A robot's iron base has a hand opening at the back, which a fitter uses to reach the cables and the oil drain inside. Design what closes it; 1,500 are needed each year. Measured from the middle of the base and up from its foot, the opening spans ±68 mm and 148 to 192 mm. It lies in a flat milled face that reaches ±86 mm and up to 212 mm; another plate occupies that face up to 130 mm. M6 threads 9 mm deep wait at (0, 140), (±77, 140) and (±77, 200). A bought brush strip has to sit at the middle of the top edge. It clips onto an edge 2 mm thick and needs a slot 70 mm wide and 26 mm deep, open at the top. Expect knocks, welding spatter and splashes.

Nothing here needs depth, so a flat plate does the job. The brush strip grips a 2 mm edge, and 2 mm of DC01 steel also stands up to knocks, so the whole plate is that thick.

It measures 168 × 76 mm, from 132 to 208 mm above the foot. That overlaps the opening by 16 mm all round, except at the brush's slot, and leaves 2 mm to the plate below. The five holes are 6.6 mm. The outer ones lie 7 mm from the side edges, which keeps a 10.5 mm button head fully on the sheet.

Laser cutting makes outline, holes and the 70 × 26 mm slot in one pass, with no tool to build. The outer corners have a 6 mm radius, and the slot's mouth 2 mm, so that hands and leads don't catch. After tumbling, the plate is powder coated against rust.

The part in build123d (millimetres):

```python
"""Base cover."""

from collections import namedtuple
from build123d import *

CLEAR = {3: 3.4, 4: 4.5, 5: 5.5, 6: 6.6, 8: 9, 16: 18}
PANEL_HALF = 86
WINDOW_HALF = 68
CABLE_WINDOW = (148, 192)
COVER_THICK = 2
BRUSH_NOTCH = (70, 26)


def outline(points, blend=0):
    """A polygon; a third number on a point rounds that corner."""
    flat = [tuple(p[:2]) for p in points]
    turn = sum(a[0] * b[1] - a[1] * b[0] for a, b in zip(flat, flat[1:] + flat[:1]))
    with BuildSketch() as shape:
        Polygon(*(flat if turn > 0 else flat[::-1]), align=None)
        for p in points:
            if radius := p[2] if len(p) > 2 else blend:
                fillet(shape.vertices().sort_by_distance((*p[:2], 0))[0], radius)
    return shape.sketch


def turned(profile, place=Location()):
    """A profile of (r, z) revolved about the z of place."""
    with BuildPart() as solid:
        revolve(Plane.XZ * outline(profile), Axis.Z)
    return solid.part.solid().moved(place)


def band(bore, d, z0, z1, place=Location()):
    return turned([(bore / 2, z0), (d / 2, z0), (d / 2, z1), (bore / 2, z1)], place)


def pierce(spots, d, z0, z1):
    add([band(0, d, z0, z1, Pos(x, y)) for x, y, *_ in spots], mode=Mode.SUBTRACT)


def flat_piece(shape, thick, holes=(), windows=()):
    """A piece of sheet on z = 0. holes: (spots, diameter)."""
    with BuildPart() as sheet:
        extrude(shape, thick)
        for window in windows:
            extrude(window, thick, mode=Mode.SUBTRACT)
        for spots, d in holes:
            pierce(spots, d, 0, thick)
    return sheet.part


COVER_SCREWS = [(0, CABLE_WINDOW[0] - 8), *[(y, z) for y in (-WINDOW_HALF - 9, WINDOW_HALF + 9) for z in (CABLE_WINDOW[0] - 8, CABLE_WINDOW[1] + 8)]]
Flat = namedtuple("Flat", "shape thick holes windows threads", defaults=[(), ()])
COVER_TOP = CABLE_WINDOW[1] + 16
BASE_COVER = Flat(outline([(s * u, v, r) for s in (1, -1) for u, v, r in [(PANEL_HALF - 2, CABLE_WINDOW[0] - 16, 6), (PANEL_HALF - 2, COVER_TOP, 6), (BRUSH_NOTCH[0] / 2, COVER_TOP, 2),
                                                                         (BRUSH_NOTCH[0] / 2, COVER_TOP - BRUSH_NOTCH[1], 1)][::s]]), COVER_THICK, [(COVER_SCREWS, CLEAR[6])])
flat = BASE_COVER

result = flat_piece(flat.shape, flat.thick, [*flat.holes, *flat.threads], flat.windows)
```
